A camera pod pans between two arms. On the driven side this stub joins the pod to its bearing and carries the drive gear's slipping clutch.

Distances are outward from the floor of the pod's socket:
- Pod: 20 mm socket, 3.5 deep, flared to 20.9 over its outer 0.8 mm; three M2.5 threads on an 11.8 mm circle.
- Arm: 20.1 mm bore from 4.0 to 6.05 mm, flared to 21.2 at 7.0 to let the O-rings in; a 23.5 mm relief to 7.3, then a 20 × 27 × 4 mm ball bearing to 11.3.
- The sewage outside must pass neither socket nor bore; O-ring cord 1.5 mm.
- Clutch, from 11.9 mm: lining 0.5, gear web 1 with 18.05 mm bore, lining 0.5, washer 0.8 that must turn with the stub, disc spring 0.8. A cap with a 10 mm boss, 1.5 mm long with a central M3 screw, presses them with 225 N.
- Cover: 16.6 mm.
- Torque 0.77 N m; 150 a year.

Bearing seat, seal lands and clutch journal are round and on one axis, so the stub is turned from stainless 303, which stands sewage at the gap between pod and arm.

The inner end is 19.95 mm across with two O-ring grooves, 2 mm wide and 1.2 deep: one seals in the pod's socket, the other in the arm. The bearing seat is 20 mm, and a 22.2 mm collar stops the inner ring and backs the first clutch lining.

Beyond it an 18 mm journal, 2.6 mm long, carries gear and linings. Two flats at 16.8 mm drive the washer, so a slipping gear does not rub on the spring or turn the screw. The journal ends below the washer's outer face, which lets the spring press freely.

Three M2.5 screws sit in deep counterbores under the clutch and carry 0.77 / 0.0059 / 3 = 44 N each. The end has an M3 thread and a 10 mm recess for the cap's boss.

The model, in build123d:

```python
"""Gear trunnion."""

from math import cos, radians, sin
from build123d import *

UP = (0, 0, 1)
AFT = (0, 1, 0)
SIDES = (1, -1)  # of the axis, for the two flats
CUT = Mode.SUBTRACT
PITCH = {1.6: 0.35, 2: 0.4, 2.5: 0.45, 3: 0.5, 4: 0.7, 5: 0.8, 6: 1, 8: 1.25}
CLEAR = {1.6: 1.8, 2: 2.2, 2.5: 2.7, 3: 3.4, 4: 4.5, 5: 5.5}
COUNTERBORE = {2: 4.2, 2.5: 4.8, 3: 6}
GROOVE_W = 2
RING_GROOVE_D = 1.2
RUN = 0.05
LEAD = 0.3
PAN_BEARING = (20, 27, 4)
LINING_T = 0.5
PAN_WASHER = (22.2, 16.8, 0.8)
PAN_FACE_X = 33.9
PAN_BEARING_X = 29.3
TRUNNION_X = 22
TRUNNION_SEAT = 31.5
TRUNNION_CIRCLE = 11.8
TRUNNION_RINGS = (23.6, 27.4)
TRUNNION_ANGLES = (0, 120, 240)
PAN_JOURNAL = (18, 2.6)
PAN_WEB = 1
CLUTCH_CAP, CLUTCH_CAP_SEAT = (14, 0.8, 10, 1.5), 1  # its rim and its boss, each across and high; the seat is deeper than the boss reaches


def polar(r, angle, centre=(0, 0)):
    return centre[0] + r * cos(radians(angle)), centre[1] + r * sin(radians(angle))


def at(point, way, toward=None):
    """A place whose z points along way, and its x along toward."""
    return Plane(point, x_dir=toward or (AFT if way[0] else (1, 0, 0)), z_dir=way).location


def on_z(z, spots):
    return [(x, y, z) for x, y in spots]


def rounded(a0, a1, b0, b1, r=0):
    with BuildSketch() as sketch:
        with Locations(((a0 + a1) / 2, (b0 + b1) / 2)):
            RectangleRounded(abs(a1 - a0), abs(b1 - b0), r) if r else Rectangle(abs(a1 - a0), abs(b1 - b0))
    return sketch.sketch


def discs(d, *centres):
    with BuildSketch() as sketch:
        with Locations(*centres or [(0, 0)]):
            Circle(d / 2)
    return sketch.sketch


def outline(*corners):
    """A closed outline; a corner's third number is the radius of the arc that reaches it, positive clockwise."""
    with BuildSketch() as sketch:
        with BuildLine():
            for a, b in zip(corners, corners[1:] + corners[:1]):
                RadiusArc(a[:2], b[:2], b[2]) if len(b) > 2 else Line(a[:2], b[:2])
        make_face()
    return sketch.sketch


def upright(sketch, z0, z1, mode=Mode.ADD):
    extrude(Plane.XY.offset(min(z0, z1)) * sketch, abs(z1 - z0), dir=UP, mode=mode)


def turned(*corners, mode=Mode.ADD):
    """A profile of (radius, z), revolved about z."""
    revolve(Plane.XZ * outline(*corners), Axis.Z, mode=mode)


def holes(mouths, way, d, depth):
    """Holes into a face that looks along way."""
    with Locations(*[at(mouth, way) for mouth in mouths]):
        Cylinder(d / 2, depth, align=(Align.CENTER, Align.CENTER, Align.MAX), mode=CUT)


def tapped(mouths, way, m, grip, pitch=None):
    """Blind threads for screws that reach grip deep."""
    pitch = pitch or PITCH[m]
    holes(mouths, way, m, round(grip + 1.6 * pitch, 1))
    holes(mouths, way, m - pitch, round(grip + 3.3 * pitch, 1))


def counterbored(mouths, way, m, sink, depth):
    holes(mouths, way, CLEAR[m], depth)
    holes(mouths, way, COUNTERBORE[m], sink)


def ring_seat(d, z):
    """A groove for a radial O-ring that seals in a bore of d."""
    root = d / 2 - RING_GROOVE_D
    turned((root, z - GROOVE_W / 2), (d / 2, z - GROOVE_W / 2), (d / 2, z + GROOVE_W / 2), (root, z + GROOVE_W / 2), mode=CUT)


def shaft_flats(d, across_flats, z0, z1):
    for s in SIDES:
        upright(rounded(-d / 2, d / 2, s * across_flats / 2, s * d / 2), z0, z1, CUT)


TRUNNION_SCREWS = [polar(TRUNNION_CIRCLE / 2, angle) for angle in TRUNNION_ANGLES]


def trunnion(end):
    """The shank of a trunnion; z counts outward from the pod's middle, and the floor of the pod's socket is at z = 22."""
    r, land, collar = PAN_BEARING[0] / 2, (PAN_BEARING[0] - RUN) / 2, PAN_BEARING_X + PAN_BEARING[2]
    turned((0, TRUNNION_X), (land - LEAD, TRUNNION_X), (land, TRUNNION_X + LEAD), (land, PAN_BEARING_X - LEAD), (r, PAN_BEARING_X), (r, collar),
           (r + 1.1, collar), (r + 1.1, end), (0, end))
    for z in TRUNNION_RINGS:
        ring_seat(2 * r, z)


PAN_GEAR_X, JOURNAL_END = PAN_FACE_X + LINING_T, PAN_FACE_X + PAN_JOURNAL[1]
PAN_WASHER_X = PAN_GEAR_X + PAN_WEB + LINING_T

with BuildPart() as shaft:
    trunnion(PAN_FACE_X)
    upright(discs(PAN_JOURNAL[0]), PAN_FACE_X, JOURNAL_END)
    shaft_flats(PAN_JOURNAL[0], PAN_WASHER[1], PAN_WASHER_X - LEAD, JOURNAL_END)
    holes([(0, 0, JOURNAL_END)], UP, CLUTCH_CAP[2], CLUTCH_CAP_SEAT)
    counterbored(on_z(JOURNAL_END, TRUNNION_SCREWS), UP, 2.5, JOURNAL_END - TRUNNION_SEAT, JOURNAL_END - TRUNNION_X)
    tapped([(0, 0, JOURNAL_END)], UP, 3, 7)

result = shaft.part
```
